When a drive's spindle enters a tape cartridge, this part lifts the brake off the reel. It then turns with the reel while the brake lock above stands still.

Datum: the hub's underside, z 0, on the reel axis; mm.

- Hub: openings 3 wide and 1.9 radially, centred at radius 17.1 (0°, 120°, 240°); sleeve tops at z 2.8 carry you at rest. Grooves 1.9 wide and a Ø6.7 pocket, on the same lines, reach down to z 1.3. Brake arcs stand from radius 12.8 outward between those lines.
- Spindle: tooth tips come up to z −0.46; you must rise 1.8.
- Case underside: z −2.3; don't pass it.
- Lock: round acetal lug, radius 2.2, tip at z 4.3, pressing with up to 3.4 N. Its teeth, at radius 13 to 15.5, hang to z 5.4 and may dip 0.65 as it leans. It rises with you.
- Entry bore: Ø36.6.

Humidity 10 to 80%. One million a year.

Here a lug rubs on the plate for hours, so I take unfilled PBT, which wears well against acetal, injection moulded. It hardly swells in damp air: 0.1% of growth moves a leg by 0.02 mm, within the openings' 0.35 mm of radial play.

The body is a triangle with a leg at each corner, and so passes inside the brake arcs. The legs are 5.06 mm long and end 0.04 mm inside the underside; 1% of swelling uses that up. The spindle lifts them 1.8 mm. PA6 also wears well, but at 80% humidity it grows by about 1.3%: legs of it would stand some 0.02 mm out of the case, and shorter ones would lose lift. PBT grows by about 0.1%, or 0.005 mm on a leg, so they stay inside.

The centre is 2 mm thick, the arms only 1.2 mm. Arms of 2 mm would leave 0.6 mm under the lock's teeth, less than their 0.65 mm dip. Ribs 1.3 mm deep under the arms give back stiffness and lie in the hub's grooves.

The lug runs in a dent 0.5 mm deep with a radius of 5 mm. Being flatter than the lug, it centres it yet touches only near the axis, where friction has little lever.

CAD program (FreeCAD, mm):

```python
"""Release plate, of unfilled PBT. Its z 0 is the underside of the arms, at rest 2.8 mm above the hub's underside."""

import FreeCAD as App
import Part
from FreeCAD import Vector
from math import cos, pi, radians, sin, tan

FINE_DRAFT = 0.6
HUB_FLOOR = 2
DRIVE_TEETH = 60
FLANK = 30
PITCH_PLANE = 1
TOOTH_TIP = 0.3
RELEASE_T = 2
LEG_R = 17.7
LEG_W = 2.6
LEG_T = 1.2
SLEEVE_H = 0.8
SPOKE_T, SPOKE_R = 1.2, (6, 9.5)  # the release plate thins between these radii, to pass under the lock's teeth
KEEL_W = 1.2
KEEL_H = 1.3
KEEL_R = 3
DENT_R = 5
DENT_DEPTH = 0.5
RELEASE_LIFT = 1.8
RELEASE_Z = HUB_FLOOR + SLEEVE_H


def addendum(r):
    """How far a tooth of reel or spindle passes the pitch plane, where tooth and gap are equally wide."""
    return (r * tan(pi / DRIVE_TEETH / 2) - TOOTH_TIP / 2) / tan(radians(FLANK))


def three(shape):
    """The shape at each of the three arms."""
    return [shape.rotated(Vector(0, 0, 0), Vector(0, 0, 1), a) for a in (0, 120, 240)]


def keel():
    """The release plate's three ribs and their boss."""
    length = LEG_R - LEG_T / 2
    boss = Part.makeCylinder(KEEL_R, KEEL_H, Vector(0, 0, -KEEL_H))
    rib = Part.makeBox(length, KEEL_W, KEEL_H, Vector(0, -KEEL_W / 2, -KEEL_H))
    return boss.multiFuse(three(rib))


def release_outline():
    """The release plate's triangle, its corners cut off at the legs."""
    corners = [(LEG_R, s * LEG_W / 2, radians(a)) for a in (0, 120, 240) for s in (-1, 1)]
    return [Vector(x * cos(a) - y * sin(a), x * sin(a) + y * cos(a), 0) for x, y, a in corners]


# The spindle lifts it by its legs; it turns with the reel
outline = release_outline()
plate = Part.Face(Part.makePolygon(outline + outline[:1])).extrude(Vector(0, 0, SPOKE_T))
hub = Part.makeCone(SPOKE_R[1], SPOKE_R[0], RELEASE_T - SPOKE_T, Vector(0, 0, SPOKE_T))
ribs = keel()

# the legs stand on the spindle's teeth
leg_h = RELEASE_Z + RELEASE_LIFT + PITCH_PLANE - addendum(LEG_R)
draft = leg_h * tan(radians(FINE_DRAFT))
leg = Part.makeWedge(
    LEG_R - LEG_T, 0, -LEG_W / 2, -LEG_W / 2 + draft, LEG_R - LEG_T + draft,
    LEG_R, leg_h, LEG_W / 2, LEG_W / 2 - draft, LEG_R - draft,
)
leg = leg.rotated(Vector(0, 0, 0), Vector(1, 0, 0), -90)  # the wedge narrows along y, the leg downwards
legs = three(leg)

dent = Part.makeSphere(DENT_R, Vector(0, 0, RELEASE_T - DENT_DEPTH + DENT_R))

result = plate.multiFuse([hub, ribs] + legs).cut(dent).removeSplitter()
Part.show(result)
```
